- Carries a 50.8 mm reference mirror on a moving table; the mirror's angle is read optically, so it must not flex.
- Datum: left of two M8 screws that come up through the table, z 0 at its face. The other is at x 55. They reach 15 mm above the face.
- Mirror's centre: x 35, z 117, facing −y.
- It sits in a bought kinematic mount, 73 mm wide and high and 42 mm deep, its front at y −24. The mirror's centre is 36 mm from the mount's left side and 38 mm above its foot.
- The mount has an M4 thread in its left side, at y 6, z 120, 9 mm deep.
- Mount and mirror weigh 0.31 kg; the table accelerates at 0.75 g.
- 24 a year, indoors.

Stiffness matters more than weight here, so the bracket is a solid L milled from a 6061 block. A bent sheet would be lighter but would ring.

The mirror's height sets the step: 117 − 38 = 79 mm. The mount's foot rests on it, and its side lies against a post 19 mm thick that rises to 157 mm. An M4 screw goes through the post into the mount. Its head sits in a counterbore 6 mm deep, so an M4 × 20 reaches 7 mm into the mount's thread.

Even if the post alone carried mount and mirror at 1.75 g, 5.3 N acting down 46 mm beside the post's middle would tilt it by only about 4 µrad at the screw.

The foot is 95 × 60 mm, with two M8 threads 18 mm deep for the screws from below. The inner corner of the step is squared from the side, so that the mount's corner seats fully. The outer edges are broken 0.5 mm.

CAD program (build123d, mm):

```python
"""Mirror bracket. The front left corner of its foot is the origin."""

from build123d import *

EDGE_BREAK = 0.5  # the chamfer on the bracket's outer edges
BRACKET_W = 95
BRACKET_D = 60
BRACKET_H = 157
BRACKET_STEP = 79
BRACKET_POST = 19
BRACKET_SCREWS, BRACKET_THREAD = ((20, 30), (75, 30)), 18
MOUNT_SCREW_AT, MOUNT_SCREW_BORE = (36, 120), (8, 6)  # the mirror mount's screw, from the bracket's face and above its foot, and its counterbore
PITCH = {2.5: 0.45, 3: 0.5, 4: 0.7, 5: 0.8, 6: 1, 8: 1.25, 10: 1.5, 12: 1.75, 16: 1.5}
TAP_DRILL = {2.5: 2.05, 3: 2.5, 4: 3.3, 5: 4.2, 6: 5, 8: 6.8, 10: 8.5, 12: 10.2, 16: 14.5}
CLEAR = {2.5: 2.7, 3: 3.4, 4: 4.5, 5: 5.5, 6: 6.6, 8: 9, 10: 11}


def facing(origin, way):
    """A place whose Z points along way."""
    return Location(Plane(origin, z_dir=way))


def turned(half_section):
    """A solid of revolution about Z from (radius, z) corners."""
    with BuildPart() as part:
        with BuildSketch(Plane.XZ):
            Polygon(*half_section, align=None)
        revolve(axis=Axis.Z)
    return part.part


def tapped_hole(d, depth):
    """A blind thread down from z = 0; the tap drill goes three pitches further."""
    core, drilled = TAP_DRILL[d] / 2, depth + 3 * PITCH[d]
    return turned([(0, 0), (d / 2, 0), (d / 2, -depth), (core, -depth), (core, -drilled), (0, -drilled - 0.6 * core)])


def face_edges(part, axis=Axis.Z):
    """The edges round both faces of a plate."""
    levels = part.edges().group_by(axis)
    return levels[0] + levels[-1]


def bracket_outline():
    with BuildSketch(Plane.XZ) as outline:
        Polygon((0, 0), (BRACKET_W, 0), (BRACKET_W, BRACKET_STEP), (BRACKET_POST, BRACKET_STEP), (BRACKET_POST, BRACKET_H), (0, BRACKET_H), align=None)
        chamfer(outline.vertices().sort_by_distance((BRACKET_POST, BRACKET_STEP, 0))[1:], EDGE_BREAK)
    return outline.sketch


with BuildPart() as bracket:
    extrude(bracket_outline(), -BRACKET_D)
    chamfer(face_edges(bracket, Axis.Y), EDGE_BREAK)
    with Locations(*[facing((*at, 0), (0, 0, -1)) for at in BRACKET_SCREWS]):
        add(tapped_hole(8, BRACKET_THREAD), mode=Mode.SUBTRACT)
    with Locations(facing((0, *MOUNT_SCREW_AT), (-1, 0, 0))):
        CounterBoreHole(CLEAR[4] / 2, MOUNT_SCREW_BORE[0] / 2, MOUNT_SCREW_BORE[1], BRACKET_POST)

result = bracket.part
```
